- Task: move air in one cylinder of a pipette, 9 mm bore, 22.3 mm travel.
- Heights count from the closed lower face of the seal.
- Seal: a rubber cup that snaps over the piston's lower end. Its floor is 0.8 mm thick. The cavity above is up to 4.5 mm wide and ends at 1.7 mm; a 3.3 mm neck follows up to 3.3 mm. Its lip ends at 3 mm.
- Driving bar: top face at 37.1 mm, with a 3.2 mm slot and a seat 5 mm across and 1.3 mm deep.
- A flat spring leaf lies on the bar's top face and must press the piston into its seat.
- Seal drag: up to 0.5 N either way.
- Solvent vapour; autoclaved at 121 °C.
- 24,000 a year.

With 0.5 N to carry, strength is no issue; keeping length and shape through steam is. PEI does that, and at 24,000 a year moulding is the plain choice.

The lower end is a 4.8 mm knob below a 3.6 mm groove. Both are slightly larger than the cup's inside, so the rubber grips. The mould parts along the axis and the gate sits on the knob, where the closed cup covers both. So no parting line lies where the air is sealed.

Above the cup an 8.75 mm disc backs the rubber and keeps the piston central, with 0.125 mm to spare all round. It starts at 3.3 mm, clear of the lip.

A 3 mm rod leads up to a 4.8 mm head, 1.3 mm thick, for the seat. A pip on the head stands 0.3 mm above the bar, so the leaf has to bend and presses the head down without play.

The model, in CadQuery:

```python
"""Piston."""

import cadquery as cq

BORE = 9
BLOW_OUT = 2.6
PISTON_Y, PISTON_ROD, PISTON_HEAD, HEAD_THICK, PIP = 27.6, 3, 4.8, 1.3, 0.3
KNOB = 4.8
GROOVE = 3.6
GROOVE_AT = 1.8
CROWN = 0.8
SEAL_LONG = 3.3
BAR_HIGH = 7
LOW_RIB = 55.1
BAR_Y = LOW_RIB + BLOW_OUT
BAR_TOP = BAR_Y + BAR_HIGH


def turned(*profile, start=0):
    """A solid of revolution about z from (diameter, height) corners; heights count from start."""
    return (
        cq.Workplane("XZ")
        .polyline([(d / 2, z - start) for d, z in profile])
        .close()
        .revolve(360, (0, 0, 0), (0, 1, 0))
    )


top = BAR_TOP - PISTON_Y

result = turned((0, CROWN), (KNOB - 1, CROWN + 0.05), (KNOB, CROWN + 0.6), (KNOB, GROOVE_AT), (GROOVE, GROOVE_AT), (GROOVE, SEAL_LONG), (BORE - 0.25, SEAL_LONG), (BORE - 0.25, SEAL_LONG + 1),
              (PISTON_ROD, SEAL_LONG + 1.2), (PISTON_ROD, top - HEAD_THICK), (PISTON_HEAD, top - HEAD_THICK), (PISTON_HEAD, top - 0.2), (2, top - 0.1), (1.2, top + PIP), (0, top + PIP))
```
